Three of these hold a brake's magnet body at a set distance from a fixed shield, and let a fitter shorten that distance with a spanner. That makes 12,000 a year.

Along the part's own axis, from the shield's face:

- The magnet body's face is at 20 mm when new and 18 when the linings are worn out. It has an M10 x 1 thread, which starts 4 mm inside that face and ends 17 mm inside.
- An M6 bolt passes through the part and body into the shield and clamps them.
- A 7.7 mm plate slides on the part in a 10.3 mm notch. Its front is at 12 mm when new, at 10 when worn, and it pushes sideways with 76 N.
- A spinning disc passes 9 mm from the axis.

Each adjustment is 0.3 mm. Expect brake dust and damp.

The part is spacer, guide and adjuster at once, so I make it a hollow screw. It starts as 12 mm hexagon bar in free-cutting steel, which gives the spanner flats for nothing; the rest is drilled, turned and threaded, then zinc plated.

One turn of M10 x 1 moves 1 mm, so two flats give 0.33 mm.

Length is 33: 20 to the body and 13 inside it, which engages 9 mm of thread. Worn down, it reaches 15 deep and still ends short of the thread's 17.

The hexagon is 8 long. It stays 4 mm clear of the sliding plate when new and 2 mm when worn. Its corners reach 6.9 mm out, so the disc passes 2 mm away. The Ø10 shank leaves the plate 0.3 mm of play, and the 6.2 bore passes the bolt.

The part in FreeCAD (millimetres):

```python
"""Sleeve."""

import math

import FreeCAD as App
import Part
from FreeCAD import Vector

SLEEVE_D = 10
SLEEVE_L = 33
SLEEVE_BORE = 6.2
SLEEVE_AF = 12
SLEEVE_HEAD = 8


def hexagon(flats, start, end):
    radius = flats / 2 / math.cos(math.radians(30))
    corners = [
        Vector(radius * math.cos(math.radians(a)), radius * math.sin(math.radians(a)), start)
        for a in range(0, 360, 60)
    ]
    face = Part.Face(Part.makePolygon(corners + corners[:1]))
    return face.extrude(Vector(0, 0, end - start))


head = hexagon(SLEEVE_AF, 0, SLEEVE_HEAD)
shank = Part.makeCylinder(SLEEVE_D / 2, SLEEVE_L - 0.7 - SLEEVE_HEAD, Vector(0, 0, SLEEVE_HEAD))
tip = Part.makeCone(SLEEVE_D / 2, SLEEVE_D / 2 - 0.7, 0.7, Vector(0, 0, SLEEVE_L - 0.7))
bore = Part.makeCylinder(SLEEVE_BORE / 2, SLEEVE_L + 2, Vector(0, 0, -1))

result = head.multiFuse([shank, tip]).cut(bore).removeSplitter()
Part.show(result)
```
